- Retains the front lens of a surveying telescope in its cell.
- Lens: 50 mm across, 72 g, with a flat rim from 46 to 50 mm diameter on its outer side. Inside that rim the glass bulges outward, to 3 mm beyond the rim at its middle. The central 40 mm must stay clear.
- Cell: aluminium, internal thread M52 x 0.75, running 5.5 mm outward from the lens's rim.
- An O-ring round the lens's edge seals and centres it, so this part only has to hold it back.
- It is tightened from the front with a flat spanner, gently, and must not shine into the lens.
- Weather reaches it; -20 to +50 C.
- One per telescope, 2,000 a year.

Glass wants even pressure on its flat rim and nothing beyond it. A threaded ring with a 47 mm bore bears on a band 1.5 mm wide, inside the lens's 50 mm edge, and stays 3.5 mm clear of the light all round.

The ring is 5 mm thick, to keep the spanner off the glass. That gives over six full turns of the 0.75 mm thread, plenty for a 72 g lens, and leaves it sunk within the 5.5 mm of thread. Aluminium 6061-T6 matches the cell, so the thread keeps its fit from frost to heat; black anodising stops glare.

I thread it on a tube, part it off and face it. A slot 2 mm wide and 1 mm deep, milled straight across the front, gives the spanner two opposite grips. The slot's floor lies 4 mm above the lens's rim and the crown 3 mm, so a straight blade seats with 1 mm to spare over the glass. In a ring 3 mm thick the floor would lie 1 mm below the crown, and the blade would strike the glass before it seats. The front edge of the bore is chamfered by 0.8 mm and the thread's by 0.4 mm.

CAD program (CadQuery, mm):

```python
"""Lens ring."""

import cadquery as cq

LENS_RING_T = 5  # lifts the slot's floor 1 mm clear of the lens's crown, for a straight spanner
LENS_THREAD = 52
SPANNER_SLOTS = (LENS_THREAD + 2, 2)

ring = (
    cq.Workplane("XY")
    .circle(LENS_THREAD / 2)
    .circle(47 / 2)
    .extrude(LENS_RING_T)
    .edges(">Z").edges(cq.selectors.RadiusNthSelector(-1)).chamfer(0.4)
    .edges(">Z").edges(cq.selectors.RadiusNthSelector(0)).chamfer(0.8)
)
ring = ring.cut(
    cq.Workplane("XY").workplane(offset=LENS_RING_T).rect(*SPANNER_SLOTS).extrude(-1)
)

result = ring
```
